- Pivot for one end of a levelling rod on a palletizing robot. It stands out from a casting on one side only.
- Datum: the casting's outer face, where the pin goes in; distances run along the pin.
- Casting: a boss with a 48 mm bore from 0 to 70, and six M8 threads on a 70 mm circle in the datum face.
- Rod's eye: from 72 to 147, closed by a flat cap at its far end.
- In the eye: a shaft seal for 48 mm from 72 to 82; two tapered roller bearings 32008 (40 mm bore, 19 wide) back to back, with outer faces at 83 and 134; then a self-locking nut M35 × 1.5, 11 wide, that sets their preload.
- Static load: 3 kN across the pin at the bearings' middle, either way, as the rod swings.
- 240 a year.

The pin is a cantilever, so the steps matter most. It is turned from 42CrMo4 in one piece with its flange.

A 90 × 8 mm flange with six M8 screws holds it in the casting and keeps it from turning. The shank is 47.98 mm up to 83 mm. It fills the boss's bore closely and also carries the seal's lip, so both need only one ground diameter.

At 83 mm a shoulder locates the first bearing. From there the seat is 40.02 mm, a light press fit. The load acts 25.5 mm beyond the shoulder, so bending there is 3,000 × 25.5 = 76 N m, or 12 MPa in the 40 mm section. Stiffness and bearing size set the diameter, not strength.

The seat stops 4.5 mm short of the nut's face, so that the nut presses on the bearing and not on a step. The M35 thread follows a relief groove and ends at 146 mm, 1 mm short of the cap.

The part in CadQuery (millimetres):

```python
"""Rod pin.

z = 0 is the casting's outer face. The pin runs toward -z, so a distance d along it lies at z = -d; the flange stands on the +z side.
"""

import cadquery as cq

LEAD = 1  # lead-in chamfer
SLIP = 0.04
JOURNAL_TIGHT = 0.02
CLEAR = {4: 4.5, 5: 5.5, 6: 6.6, 8: 9, 10: 11, 12: 13.5, 16: 17.5, 20: 22}
ROD_BEARING = {"bore": 40, "land": 48, "thread": 35, "nut_wide": 11}  # 32008, self-locking nut GUK M35
EYE_SEAL_WIDE = 10
EYE_LONG = 75
BOSS_LONG = 70
PIVOT_GAP = 2
CAP_THICK = 8
SEAL_ROOM, NUT_ROOM = EYE_SEAL_WIDE + 1, 13  # from an eye's mouths to the backs of its cones
PIN_FLANGE = 90
PIN_CIRCLE = 70

mouth = BOSS_LONG + PIVOT_GAP
shoulder = mouth + SEAL_ROOM
nut = mouth + EYE_LONG - NUT_ROOM
end = nut + ROD_BEARING["nut_wide"] + 1

land = (ROD_BEARING["land"] - SLIP / 2) / 2
seat = (ROD_BEARING["bore"] + JOURNAL_TIGHT) / 2
thread = ROD_BEARING["thread"] / 2


def flange_edge(d, thick):
    return [(0, thick), (d / 2 - LEAD, thick), (d / 2, thick - LEAD), (d / 2, 0.5), (d / 2 - 0.5, 0)]


# (radius, distance) of a shaft from its seal land to its end: bearing seat, thread relief and locknut thread.
journal = [
    (land, shoulder - LEAD),
    (land - LEAD, shoulder),
    (seat, shoulder),
    (seat, nut - 4.5),
    (seat - 0.5, nut - 4),
    (thread - 1.2, nut - 4),
    (thread - 1.2, nut - 1),
    (thread, nut - 1),
    (thread, end - 1.5),
    (thread - 1.5, end),
    (0, end),
]

ROD_PIN = [*flange_edge(PIN_FLANGE, CAP_THICK), (land, 0), *((r, -s) for r, s in journal)]

result = (
    cq.Workplane("XZ")
    .polyline(ROD_PIN)
    .close()
    .revolve(360, (0, 0), (0, 1))
    .faces(">Z")
    .workplane(origin=(0, 0, CAP_THICK))
    .polarArray(PIN_CIRCLE / 2, 0, 360, 6)
    .hole(CLEAR[8], CAP_THICK + 1)
)
```
